Five pivot ends on each palletizing robot are open bores that must be closed against cement dust and hosing. Every bore is 55 mm, or 54.94 mm in the four that are bearing seats, in a flat milled face at least 89 mm across. In those four an open bearing begins 10 mm below the face. A groove of 56.8 mm diameter runs round every bore from 3.2 to 6.2 mm below the face.

Inside, either a locknut 45 mm across comes to 3 mm below the face and its 30 mm shaft end to 1.5 mm, or a screw head comes to 1 mm. A fitter must be able to put the cover on by hand and get it off again for service. It carries no load. 7,500 a year, and it is in plain view on the arm.

At 7,500 a year a small mould pays, and a moulded part can bring its own snap. PA6 is tough enough to be sprung in and prised out.

The disc is 88 mm across and 3 mm thick, so it covers the bore and stays inside the smallest face. Its underside is flat and level with the milled face, which leaves the screw head its 1 mm. A skirt 7 mm long enters the bore, and its inside, about 52.5 mm, passes round the 45 mm nut.

A barb stands 0.6 mm out from three tongues of the skirt and springs into the groove. Below it the skirt thins and tapers as a lead-in. The outer top edge has a 1 mm radius, and there is a shallow dimple in the middle.

The tongues are 10 mm wide and 1 mm thick, and slit free up to the disc, so that the cap can be put on by hand. A closed skirt, 13 mm² in section, with a barb 1.2 mm wider than the bore would have to shrink by 2.2%, which takes a push of 2π × 0.022 × 3,000 × 13 × 0.74, or about 4 kN, with the stiffness, lead-in and friction reckoned below. To pass a 54.94 mm seat, each tongue bends in by 0.38 mm. With 3,000 N/mm² for dry PA6 and the barb 4.2 mm from the disc, that takes 3 × 3,000 × 0.83 × 0.38 / 4.2³ = 38 N; up the lead-in, at a friction of 0.3, the three need 3 × 38 × 0.74, or about 85 N, which a palm gives. The strain is at most 1.5 × 1 × 0.38 / 3.7², or about 4%, and PA6 stands that if the root isn't notched. The model leaves the roots sharp, so the mould must round them by 0.4 mm on the outside, where they are stretched; the 0.8 mm chamfer at the bore's mouth clears that.

The skirt is 54.5 mm across. That leaves 0.44 mm in the bearing seats for PA6 that swells in the damp, where a skirt of 54.94 mm would have no room at all.

The disc lies flat on a wider face, and a plain rim would give a blade no hold. So the rim has a notch in its underside, 10 mm wide, 1.5 mm high and 5 mm deep, in line with one of the tongues, where a screwdriver prises the cap out.

The snap alone doesn't keep out a hose: the barb leaves the disc 0.1 mm of play. So each cap goes on with a 1 mm bead of neutral-curing silicone sealant, which doesn't rust the bearing, in the corner between skirt and disc and across the slits. It peels when the cap is prised out, and is renewed whenever the cap has been off.

CAD program (OpenSCAD, mm):

```openscad
// Rod cap. It is fitted with a 1 mm bead of neutral-curing silicone in the corner between skirt and disc.

$fn = 180;
eps = 0.01;

ROD_BEARING_OUTER = 55;  // 32006
CAP_PLAY = 0.5;  // the skirt is so much under the bore: a cup's seat takes 0.06 of it, and PA6 swells in the damp
CAP_WALL = 3;
CAP_SKIRT = 7;
CAP_BARB = 0.6;
CAP_GROOVE = 3.2;
CAP_TONGUE = 21;  // degrees: 10 mm and 1 mm round the skirt
CAP_SLIT = 2.1;

ROD_CAP = [88, ROD_BEARING_OUTER];


// The disc, with its rim drawn in by 0.1 towards the top and rounded there
module disc(r, rounding = 1) {
    draft = 0.1;
    x = r - draft * (CAP_WALL - rounding) / CAP_WALL
        - rounding * norm([draft, CAP_WALL]) / CAP_WALL;
    rotate_extrude()
        hull() {
            polygon([[0, 0], [r, 0], [0, CAP_WALL]]);
            translate([x, CAP_WALL - rounding]) circle(rounding);
        }
}


module cap(across, bore) {
    r = across / 2;
    skirt = (bore - CAP_PLAY) / 2;
    edge = -CAP_GROOVE;
    wall = [[skirt, 1], [skirt - 1, 1], [skirt - 0.9, -CAP_SKIRT], [skirt - 0.4, -CAP_SKIRT]];  // its root lies within the disc
    barb = [[skirt + CAP_BARB, edge - 1], [skirt + CAP_BARB, edge - 0.5], [skirt, edge + 0.2]];

    difference() {
        union() {
            disc(r);
            for (a = [0, 120, 240]) {  // a tongue with its barb, then plain skirt between two slits
                rotate([0, 0, a - CAP_TONGUE / 2])
                    rotate_extrude(angle = CAP_TONGUE)
                        polygon(concat(wall, barb));
                rotate([0, 0, a + CAP_TONGUE / 2 + CAP_SLIT])
                    rotate_extrude(angle = 120 - CAP_TONGUE - 2 * CAP_SLIT)
                        polygon(concat(wall, [[skirt, 1 - CAP_SKIRT]]));
            }
        }
        // dimple
        translate([0, 0, CAP_WALL - 1])
            cylinder(h = 1 + eps, r1 = 5, r2 = 7 + 2 * eps);
        // notch for a blade: 5 deep and 1.5 high in the rim
        translate([r, 0, 0])
            cube([10, 10, 3], center = true);
    }
}


cap(ROD_CAP[0], ROD_CAP[1]);
```
